- A robot hand's four fingers pivot between the palm's main frame and this second support behind them. It also carries two circuit boards and the back cover.
- Datum: x 0 on the hand's centre line, z from the arm's mounting face. The support's front lies on one plane, y 12.1.
- Finger pivots (x, z): −37, 91; −12.5, 95; 11, 92; 34, 79.5. Each is a 3 mm pin with a press length of 2.3 mm, loaded with 150 N toward the fingertips.
- Three posts with M2.5 screws: −23.5, 87; −1, 88; 19.5, 82.5. Two M2.5 screws into the wrist at ±20, 25.8.
- Cover, M2: ±28.5, 31.3; ±34.2, 65.
- Boards, M2: ±28.5 at 37.3, 51.2 and 60.8; −28.5, 76.2; 28.5, 69.2.
- Leads must rise from the servos beneath to the boards.
- 40 a year.

Every interface lies on one plane, so a flat plate does the job. I cut it by laser from 7075 aluminium, then drill, ream and tap it in a jig, because the pivot holes need better position and finish than a laser edge gives.

The plate is 2.28 mm thick. That matches the pins' 2.3 mm press length and gives the M2 screws more than five turns of thread. A pivot load of 150 N makes 150 / (3 × 2.28) = 22 MPa in the hole, and a 4.5 mm radius round each pivot leaves 3 mm of metal.

The middle is cut away, so that leads can rise from the servos. What remains is two rails about 5 mm wide, which carry the boards' screws, joined at the wrist by a 5 mm bar and at the top by a web through posts and pivots. Lobes of 3 mm radius reach out to the two wider cover screws. The screws to posts and wrist have 2.7 mm holes, so the pivot pins alone decide where the plate sits.

The model, in OpenSCAD:

```openscad
// Back frame, drawn flat: x is the hand's x, y is the hand's z turned negative, and z 0 is the front, at the hand's y 12.1.

$fn = 96;

PIN_D = 3;
FINGERS = [[-37, 91], [-12.5, 95], [11, 92], [34, 79.5]];  // index, middle, ring, little: (x, z)
LUG_R = 4.5;
BACK_T = 2.28;
RAIL_X = 28.5;
RAIL_W = 5;
PILLAR_BORE = 2.7;
PILLARS = [[-23.5, 87], [-1, 88], [19.5, 82.5]];
COVER_SCREWS = [for (s = [-1, 1], p = [[RAIL_X, 31.3], [34.2, 65]]) [s * p[0], p[1]]];
FOOT_Z = [23.3, 28.3];
BOARD_SCREWS = [
    for (s = [-1, 1], z = [37.3, 51.2]) [s * RAIL_X, z],  // motor board
    [-RAIL_X, 60.8], [-RAIL_X, 76.2], [RAIL_X, 60.8], [RAIL_X, 69.2]  // bridge board
];
SCREW_D = 2;

FOOT_SCREW_Z = (FOOT_Z[0] + FOOT_Z[1]) / 2;
BACK_SCREWS = [[-20, FOOT_SCREW_Z], [20, FOOT_SCREW_Z]];

outer = RAIL_X + RAIL_W / 2;
inner = RAIL_X - RAIL_W / 2;

// The angle at which the belt's straight run from a to b faces outwards.
function out(a, b) =
    atan2(b[1] - a[1], b[0] - a[0])
    + acos((a[2] - b[2]) / norm([b[0] - a[0], b[1] - a[1]]));

// The belt's arc round one stop, the short way between two angles.
function arc(stop, start, end) =
    let (turn = (end - start + 900) % 360 - 180,
         n = max(1, ceil(abs(turn) * $fn / 360)))
    [for (i = [0 : n])
        let (a = start + turn * i / n)
        [stop[0] + stop[2] * cos(a), stop[1] + stop[2] * sin(a)]];

// The outline that a taut belt takes, clockwise, round (u, v, radius); a negative radius is hollow.
module belt(stops) {
    n = len(stops);
    polygon([
        for (i = [0 : n - 1])
            let (before = stops[(i + n - 1) % n], stop = stops[i], after = stops[(i + 1) % n])
            each arc(stop, out(before, stop), out(stop, after))
    ]);
}

// Rounds outer and inner corners alike.
module fillet(r) {
    offset(r = -r) offset(delta = r)
        offset(r = r) offset(delta = -r)
            children();
}

module holes(places, d) {
    for (p = places)
        translate(p) circle(d = d);
}

function round_at(p, r) = [p[0], p[1], r];

lugs = [for (f = FINGERS) round_at(f, LUG_R)];

// Drawn in palm coordinates (x, z), and mirrored as they lie on a plate whose top faces the back of the hand.
linear_extrude(BACK_T)
mirror([0, 1, 0])
difference() {
    belt([
        [-outer + 2, FOOT_Z[0] + 2, 2],
        [-outer - 8, 54, -8],
        round_at(COVER_SCREWS[1], 3),
        lugs[0],
        [-26, 103, -10],
        lugs[1],
        [0, 103.5, -10],
        lugs[2],
        [26.5, 95, -10],
        lugs[3],
        round_at(COVER_SCREWS[3], 3),
        [outer + 8, 54, -8],
        [outer - 2, FOOT_Z[0] + 2, 2]
    ]);
    fillet(1.5)
        polygon([
            [-inner, FOOT_Z[1]], [inner, FOOT_Z[1]], [inner, 73], [22.5, 74],
            [22.5, 78.5], [15, 78.5], [15, 85.5], [4, 85.5],
            [-1, 83], [-6, 88], [-17.5, 88], [-21, 83], [-inner, 83]
        ]);
    holes(concat(PILLARS, BACK_SCREWS), PILLAR_BORE);
    holes(FINGERS, PIN_D);
    holes(concat(COVER_SCREWS, BOARD_SCREWS), SCREW_D);
}
```
